The last piece of a robot arm joins its final gear to whatever tool the user bolts on. Take the gear's output face as z = 0, and angles about its axis.

Gear side: six M3 threads, 9 mm deep, on a 40 mm circle from 0°; a 3 mm dowel hole, 4 mm deep, on the same circle at 90°; a centring hub 24.96 mm across that stands 2 mm proud. A lip seal 62 mm across lies just behind the face.

Tool side: ISO 9409-1-50-4-M6, so a 63 mm outside diameter, a 31.5 mm centring bore, four M6 on 50 mm from 45°, and a 6 mm dowel, here at 270°. Our gripper has a 4 mm long spigot and its screws reach 10 mm in.

A 3 mm cable passes through the middle. The tool weighs up to 2 kg, and the gear turns it with up to 11 N·m. Drinks splash. 120 a year.

Two bolt patterns have to share one short disc, and both sides must run true to one axis. That makes it a turned part in 6061-T6, drilled on the mill and anodised.

It is 12 mm thick. The M6 threads then run two diameters deep, more than the gripper's 10 mm. The tool bore is 6 mm deep for the 4 mm spigot, the hub's recess 2.5 mm for its 2 mm, and a 3.5 mm web remains between them, with a 10 mm hole for the cable.

The M3 heads must vanish below the tool face, so they are sunk 7 mm and clamp 5 mm. Their 6 mm counterbores just fit: 1.25 mm of wall to the centring bore and 1.7 mm to the M6 threads. At 11 N·m each screw's share is 11 / (0.02 × 6) = 92 N, which friction carries easily.

The front 4 mm has the standard's 63 mm. Behind it the disc grows to 68 mm and shields the seal from splashes.

CAD program (CadQuery, mm):

```python
"""Tool flange."""

import cadquery as cq

FLANGE = 12
CABLE_WAY = 10
OUT_PCD, OUT_CLEARANCE, OUT_HEAD, GRIP = 40, 3.4, 6, 5
PILOT = 25
PILOT_DEEP = 2.5
DOWEL = 3
FLANGE_D, TOOL_PCD, TOOL_PILOT, TOOL_DOWEL = 68, 50, 31.5, 6
TOOL_SCREW = 6


def drill(d, depth):
    """The room that a drill takes away, downwards from the origin."""
    return (
        cq.Workplane("XZ")
        .polyline([(0, 0), (d / 2, 0), (d / 2, -depth), (0, -depth - 0.6 * d / 2)])
        .close()
        .revolve(360, (0, 0), (0, 1))
    )


def tool_flange():
    """ISO 9409-1-50-4-M6."""
    rim = FLANGE_D / 2
    step = rim - 2.5
    profile = [
        (TOOL_PILOT / 2, FLANGE - 0.4),
        (TOOL_PILOT / 2 + 0.4, FLANGE),
        (step - 0.5, FLANGE),
        (step, FLANGE - 0.5),
        (step, FLANGE - 4),
        (rim - 1, FLANGE - 4),
        (rim, FLANGE - 5),
        (rim, 0.5),
        (rim - 0.5, 0),
        (PILOT / 2 + 0.4, 0),
        (PILOT / 2, 0.4),
        (PILOT / 2, PILOT_DEEP),
        (CABLE_WAY / 2, PILOT_DEEP),
        (CABLE_WAY / 2, FLANGE - 6),
        (TOOL_PILOT / 2, FLANGE - 6),
    ]
    body = cq.Workplane("XZ").polyline(profile).close().revolve(360, (0, 0), (0, 1))

    # What bolts a face to a module's output: six sunk screws and the dowel.
    body = (
        body.faces(">Z").workplane(origin=(0, 0, FLANGE))
        .polarArray(OUT_PCD / 2, 0, 360, 6)
        .cboreHole(OUT_CLEARANCE, OUT_HEAD, FLANGE - GRIP)
    )
    body = body.cut(
        drill(DOWEL, 5.5).rotate((0, 0, 0), (1, 0, 0), 180).translate((0, OUT_PCD / 2, 0))
    )

    # The tool's four screws and its dowel.
    body = (
        body.faces(">Z").workplane(origin=(0, 0, FLANGE))
        .polarArray(TOOL_PCD / 2, 45, 360, 4)
        .hole(TOOL_SCREW)
    )
    return body.cut(drill(TOOL_DOWEL, 7).translate((0, -TOOL_PCD / 2, FLANGE)))


result = tool_flange()
```
